An oil tank has a round clean-out opening in its side wall, opened once a year. This part seals the cover.

- Wall: flat steel, hole 120 mm.
- Cover: flat steel disc, 164 mm across and 5 mm thick, with 6.6 mm holes.
- Six M6 studs on a 142 mm circle, each with a weld collar 7.5 mm across and 1 mm high at the wall.
- Mineral oil up to 65 °C, standing about 120 mm above the opening's lower edge.
- It must survive being taken off and refitted.
- 400 a year; no moulding tool.

The oil's head is only about 0.01 bar, so a flat sheet gasket is enough. Nitrile rubber stands the mineral oil and the heat, and springs back for another fitting.

The ring follows the joint, 120 mm inside and 164 mm outside. The stud holes are 8 mm, to pass over the 7.5 mm weld collars, and leave 7 mm of rubber on both sides: enough to seal and to cut cleanly.

The thickness comes from the collars too. They are wider than the cover's holes, so the cover would land on them at 1 mm. A 2 mm sheet squeezed to about 1.7 mm keeps it clear. A steel-rule die cuts outline and holes in one stroke.

The model, in build123d:

```python
"""Hatch gasket."""

import math
from build123d import *

HATCH_HOLE = 120
HATCH_CIRCLE = 142
HATCH_D = 164
HATCH_GASKET_T = 2
HATCH_GASKET_HOLE = 8


def polar(r, angle):
    return r * math.cos(math.radians(angle)), r * math.sin(math.radians(angle))


def turned(*profile):
    """A round body about z, from its corners as (diameter, z)."""
    with BuildPart() as body:
        with BuildSketch(Plane.XZ):
            Polygon(*[(d / 2, z) for d, z in profile], align=None)
        revolve(axis=Axis.Z)
    return body.part


def sleeve(bore, d, z0, z1):
    return turned((bore, z0), (d, z0), (d, z1), (bore, z1))


HATCH_STUDS = [polar(HATCH_CIRCLE / 2, a) for a in range(0, 360, 60)]

with BuildPart() as gasket:
    add(sleeve(HATCH_HOLE, HATCH_D, 0, HATCH_GASKET_T))
    with Locations(*HATCH_STUDS):
        Hole(HATCH_GASKET_HOLE / 2)

result = gasket.part
```
